We need the drive-side cup of a bicycle's bottom bracket. It screws into the frame's shell, holds two ball bearings side by side and fixes the spindle's position. All distances are from the frame's centre plane.

- Shell: outer face at 34 mm, thread 1.37 inch x 24 tpi, left-handed, running 21 mm inwards.
- Bearings: 17 x 30 x 7 mm, filling 19 to 33 mm. The inner rings turn and measure 21.2 mm outside; the outer rings stand still and are 21.8 mm inside.
- A spacer tube, 29.8 mm outside, ends at 19 mm against the outer rings.
- Spindle: 17 mm, passing right through.
- Crank: a 35 mm boss turning with its inner face at 39.5 mm.

Pedalling puts up to about 3.9 kN across the bearing pair. Water and salt reach the outside. 20,000 a year.

Everything here is round and threaded, so the cup is turned from free-cutting steel bar, with a left-hand thread to suit the shell.

The bore is 30.02 mm: standing outer rings can slide in by hand. It runs from 17 to 33 mm, so it also covers 2 mm of the spacer tube. At its floor the cup touches the outer ring only beyond a 26 mm circle. Inside that it is relieved by 0.5 mm, so it can't rub on the turning inner ring.

An 18 mm hole clears the spindle. A 42 mm flange, 3 mm thick, stops on the shell's face and sets the position without adjustment. Two flats 36 mm apart on the flange take a spanner. The flange ends at 37 mm, 2.5 mm short of the crank. Behind it a groove 2 mm wide gives the threading tool room to run out. Zinc plating protects it.

The part in CadQuery (millimetres):

```python
"""Fixed cup."""

import cadquery as cq

SHELL_WIDTH = 68
TPI24 = 25.4 / 24
BRACKET_THREAD = (34.8, TPI24)
BRACKET_BEARING = (17, 30, 7, 21.2)
BRACKET_SEAT = 19
BEARING_PLAY = 0.02
CUP_START = 17
CUP_FLANGE = (42, 3)
CUP_AF = 36


def flats(af, start, end):
    """Waste outside a pair of spanner flats."""
    return (
        cq.Workplane("XY", origin=(0, 0, start))
        .pushPoints([(0, af * 5 / 8), (0, -af * 5 / 8)])
        .rect(af, af / 4)
        .extrude(end - start)
    )


CUP_FLOOR, CUP_END = BRACKET_SEAT + 2 * BRACKET_BEARING[2], SHELL_WIDTH / 2 + CUP_FLANGE[1]
CUP_INSIDE = [((BRACKET_BEARING[1] + BEARING_PLAY) / 2, z) for z in (CUP_START, CUP_FLOOR)] + [
    (13, CUP_FLOOR),
    (13, CUP_FLOOR + 0.5),
    (9, CUP_FLOOR + 0.5),
]

result = (
    cq.Workplane("XZ")
    .polyline(
        CUP_INSIDE
        + [
            (9, CUP_END),
            (CUP_FLANGE[0] / 2, CUP_END),
            (CUP_FLANGE[0] / 2, SHELL_WIDTH / 2),
            (BRACKET_THREAD[0] / 2 - 0.8, SHELL_WIDTH / 2),
            (BRACKET_THREAD[0] / 2 - 0.8, SHELL_WIDTH / 2 - 2),
            (BRACKET_THREAD[0] / 2, SHELL_WIDTH / 2 - 2),
            (BRACKET_THREAD[0] / 2, CUP_START),
        ]
    )
    .close()
    .revolve(360, (0, 0, 0), (0, 1, 0))
    .cut(flats(CUP_AF, SHELL_WIDTH / 2, CUP_END))
)
```
